A lever under a pluggable network module carries the post that locks it in its cage, and 200,000 are needed a year. With x from the module's rear end and z from the nose's underside, the post must stand 0.65 mm below the tail's underside (z = 2.6), 2.65 wide and 2.6 long, with a square face at x = 45.0 that takes 90 N towards the rear, and it must ride over the cage's tongue on the way in. The lever turns in slots 1.5 wide at x = 56.0, z = 1.5, which start 2.95 either side of the middle and are 0.9 deep; a handle's cam, 2.8 wide, rests at z = 1.4 near x = 67.6 and pushes down to 0.2 to free the post, a tooth 1.0 wide hangs from the handle to z = 0.6 at x = 66.9 to 67.6, and a leaf spring 3.0 wide lifts at x = 63 to 64, z = 0.7. A circuit board lies above, at z = 4.85.

Two things settle the shape: the post must grip harder under load, and its arm must rise without touching the board. The pivot lies below the post's whole face, so a 90 N pull turns the post outward. To get from that low pivot to the tail's underside, the lever is cranked.

Pushed down by 1.2 at the cam, it turns 6 degrees, and the post rises 11 x sin 6° = 1.15, more than its 0.65. The rear end rises most, so the arm thins there to 0.5 and stays about 0.3 below the board. Just ahead of the post it is 5.6 x 0.8, where the pull gives 20 MPa of tension and 109 of bending. Zinc bears that, and die casting forms the lever complete with its 1.4 trunnions; nickel protects it.

A ramp 1.7 long, narrowed at its tip, leads the post over the tongue. Underneath, the leaf runs in a groove between two stiffening keels, and a window takes the handle's tooth.

The part in CadQuery (millimetres):

```python
"""Latch rocker. A cranked lever with the latch post at its rear and a toe under the bail's cam."""

import cadquery as cq

LATCH_X, POST_L, POST_W, POST_H = 45.0, 2.6, 2.65, 0.65
CORNER_R = 0.2
RUN = 0.1
UNDER = 2.6
HINGE_X = 67.6
HINGE_Z = 2.1
BAR_R = 0.7
TOOTH_L, TOOTH_W = 1.5, 1.0
PIVOT_X, PIVOT_Z, PIVOT_R, PIVOT_L = 56.0, 1.5, 0.7, 0.9
ROCKER_W, BEAM_T, CRANK_X, TAIL_T = 5.6, 1.3, 48.0, (0.5, 0.8, 1.1)
TOE_X, TOE_T, TOE_SLOPE, KEEL_X, KEEL_Z = 68.9, 0.9, (57.0, 62.0), (52.2, 55.0, 64.0), 0.1
RAMP_L, POST_TIP = 1.7, 0.8
LEAF_W = 3.0
LEAF_SEAT = 0.7
GROOVE_X = (59.0, 63.0, 64.2)
BEAM_TOP = PIVOT_Z + PIVOT_R

tail, toe, under = LATCH_X - POST_L, HINGE_Z - BAR_R, BEAM_TOP - BEAM_T
knee = CRANK_X + BEAM_T / 2

rocker = (
    cq.Workplane("XZ")
    .polyline([
        (tail, UNDER), (CRANK_X, UNDER), (CRANK_X + UNDER - under, under), (KEEL_X[0], under), (KEEL_X[1], KEEL_Z), (KEEL_X[2], KEEL_Z),
        (TOE_X, toe - TOE_T), (TOE_X, toe), (TOE_SLOPE[1], toe), (TOE_SLOPE[0], BEAM_TOP), (knee + UNDER + TAIL_T[2] - BEAM_TOP, BEAM_TOP),
        (knee, UNDER + TAIL_T[2]), (LATCH_X, UNDER + TAIL_T[1]), (tail, UNDER + TAIL_T[0]),
    ])
    .close()
    .extrude(ROCKER_W / 2, both=True)
    .edges("|Y and >X")
    .fillet(CORNER_R)
)

# the leaf lies in a groove between two keels
groove = (
    cq.Workplane("XZ")
    .polyline([(KEEL_X[0], 0), (GROOVE_X[2], 0), (GROOVE_X[2], LEAF_SEAT), (GROOVE_X[1], LEAF_SEAT), (GROOVE_X[0], under), (KEEL_X[0], under)])
    .close()
    .extrude(LEAF_W / 2 + 2 * RUN, both=True)
)
rocker = rocker.cut(groove)

# window for the bail's tooth
window = (
    cq.Workplane("XY")
    .center(HINGE_X + (RUN - TOOTH_L) / 2, 0)
    .rect(TOOTH_L + RUN, TOOTH_W + 4 * RUN)
    .extrude(toe)
)
rocker = rocker.cut(window)

# trunnions
for y in (-ROCKER_W / 2, ROCKER_W / 2):
    trunnion = cq.Workplane("XZ", origin=(PIVOT_X, y, PIVOT_Z)).circle(PIVOT_R).extrude(PIVOT_L, both=True)
    rocker = rocker.union(trunnion)

# SFP latch post, with its ramp
post = (
    cq.Workplane("XZ")
    .polyline([(tail, UNDER), (tail + RAMP_L, UNDER - POST_H), (LATCH_X, UNDER - POST_H), (LATCH_X, UNDER)])
    .close()
    .extrude(POST_W / 2, both=True)
)
flank = (
    cq.Workplane("XY", origin=(0, 0, UNDER))
    .polyline([(tail, POST_TIP / 2), (tail + RAMP_L, POST_W / 2), (tail, POST_W / 2)])
    .close()
    .extrude(-POST_H)
)
rocker = rocker.union(post).cut(flank).cut(flank.mirror("XZ"))

result = rocker
```
